Between a selector knob and a circuit board turns the part that clicks into place and carries the electrical contacts. Datum: the board's upper face, on the axis.

- Knob stem from above: 7.4 mm across, flat 2.75 mm from the axis, end at z 4.5. A 2.9 mm screw from below holds it; its head is 5.5 mm across and 2.4 mm high, and the board has a 6.4 mm hole under it.
- Deck underside at z 9.
- Two 4 mm balls on opposite sides, centres at z 6.9, sprung inward with 2 to 7 N. Their centres may move between radius 10.5 and 12 mm. They lie in channels that end at radius 21 mm and z 5.2, open below; this part must keep the balls in. It is fitted from below, after them.
- Eight positions, 30° apart. At the first, the stem's flat is parallel to the line through both balls.
- Two bronze wipers, 0.2 mm thick and 6 mm wide, with a 1.7 mm hole 14.05 mm from the line where they touch the board. They work 2.5 mm above the board, at radii 7.5 mm, on the side of the stem's flat, and 16 mm, opposite.
- A 50 N push on the knob must not flatten them.
- 5,000 a year.

Balls slide on this part at every turn, so it is moulded in acetal, which wears well and runs with little friction.

A disc 53 mm across and 2 mm thick lies 2.5 mm above the board. It closes the ball channels from below and carries the wipers underneath. Each wiper sits between two lugs on a 1.6 mm stud, whose end is heat-staked to a 2.8 mm head.

On top is a star with twelve points, 30° apart, with radii of 8.2 mm in the valleys and 10 mm at the peaks. Twelve is even, so both balls drop in together. A 0.8 mm chamfer on its upper edge presses the balls back as the rotor goes in. The star is 4.2 mm high and clears the deck by 0.3 mm. A ring-shaped gap separates it from the hub, which keeps the walls thin.

Three skids near the disc's edge stop 0.25 mm above the board and take a push on the knob before the wipers flatten.

The model, in CadQuery:

```python
"""Rotor. z = 0 is the disc's underside, 2.5 mm above the board."""

from math import cos, radians, sin, sqrt, tan
import cadquery as cq

RIB_DRAFT = 0.5
CLEAR = 3.4
STEP = 30
STEM_D = 7.5
STEM_FLAT = 2.8
ROTOR_D, ROTOR_T, HUB_D, HUB_H = 53, 2, 10.4, 4.2
WIPER_GAP, SKID_D, SKID_GAP = 2.5, 2, 0.25
STAR_PEAK = 10
STAR_VALLEY = 8.2
STAR_BORE = 13.2
STAR_LEAD = 0.8
WIPER_T = 0.2
WIPER_W = 6
WIPER_BEND_R = 1
WIPER_RISE = 12
WIPER_MID_R = WIPER_BEND_R + WIPER_T / 2
FINGER_L = (WIPER_GAP - WIPER_T - 2 * WIPER_MID_R * (1 - cos(radians(WIPER_RISE)))) / sin(radians(WIPER_RISE))
WIPER_REACH = FINGER_L * cos(radians(WIPER_RISE)) + 2 * WIPER_MID_R * sin(radians(WIPER_RISE))
WIPERS = [(90, 7.5), (270, 16)]  # angle and radius at which each wiper touches the board
STUD_Y, STUD_D, STUD_HEAD = -3, 1.6, (2.8, 0.8)


def star_section(z, inset):
    """The detent star's outline at height z above the disc."""
    points = []
    for i in range(720 // STEP):
        r = (STAR_PEAK if i % 2 else STAR_VALLEY) - inset
        a = radians(i * STEP / 2)
        points.append(cq.Vector(r * cos(a), r * sin(a), ROTOR_T + z))
    return cq.Wire.makePolygon(points, close=True)


def stem_section(z, grow):
    """The stem socket's D outline at height z above the disc."""
    r = STEM_D / 2 + 0.05 + grow
    flat = STEM_FLAT + 0.1 + grow
    x = sqrt(r**2 - flat**2)
    return (
        cq.Workplane("XY", origin=(0, 0, ROTOR_T + z))
        .moveTo(-x, flat)
        .threePointArc((0, -r), (x, flat))
        .close()
        .val()
    )


staked = True

rotor = cq.Workplane("XY").circle(ROTOR_D / 2).extrude(ROTOR_T)

# Detent star; its chamfer presses the balls back as the rotor goes in
sections = ((0, 0), (HUB_H - STAR_LEAD, 0.04), (HUB_H, STAR_LEAD))
star = cq.Solid.makeLoft([star_section(z, inset) for z, inset in sections], True)
rotor = rotor.union(cq.Workplane(obj=star))

# Groove around the hub and socket for the stem, both drafted to open upwards
draft = HUB_H * tan(radians(RIB_DRAFT))
groove = (
    cq.Workplane("XZ", origin=(0, 0, ROTOR_T))
    .polyline([
        (HUB_D / 2, 0),
        (STAR_BORE / 2, 0),
        (STAR_BORE / 2 + draft, HUB_H),
        (HUB_D / 2 - draft, HUB_H),
    ])
    .close()
    .revolve(360, (0, 0, 0), (0, 1, 0))
)
socket = cq.Solid.makeLoft([stem_section(0, 0), stem_section(HUB_H, draft)], True)
rotor = rotor.cut(groove).cut(cq.Workplane(obj=socket))
rotor = rotor.cut(cq.Workplane("XY").circle(CLEAR / 2).extrude(ROTOR_T))

# Three skids land on the board before a hand on the knob can flatten the wipers
skid_h = WIPER_GAP - SKID_GAP
skid = cq.Solid.makeCone(
    SKID_D / 2 + skid_h * tan(radians(RIB_DRAFT)),
    SKID_D / 2,
    skid_h,
    cq.Vector(0, 0, 0),
    cq.Vector(0, 0, -1),
)
for angle in (60, 180, 300):
    rotor = rotor.union(
        cq.Workplane(obj=skid)
        .translate((ROTOR_D / 2 - SKID_D, 0, 0))
        .rotate((0, 0, 0), (0, 0, 1), angle)
    )

# Each wiper lies between two lugs, on a stud
head = STUD_HEAD[1]
stud_h = WIPER_T + head * (1 if staked else (STUD_HEAD[0] / STUD_D) ** 2)
seat = (
    cq.Workplane("XY")
    .rarray(WIPER_W + 1.4, 1, 2, 1)
    .rect(1.2, 4)
    .extrude(-1)
    .union(cq.Workplane("XY").circle(STUD_D / 2).extrude(-stud_h))
)
if staked:
    seat = seat.union(
        cq.Workplane("XY", origin=(0, 0, -WIPER_T)).circle(STUD_HEAD[0] / 2).extrude(-head)
    )
for angle, radius in WIPERS:
    rotor = rotor.union(
        seat.translate((radius, STUD_Y - WIPER_REACH, 0)).rotate((0, 0, 0), (0, 0, 1), angle)
    )

result = rotor
```
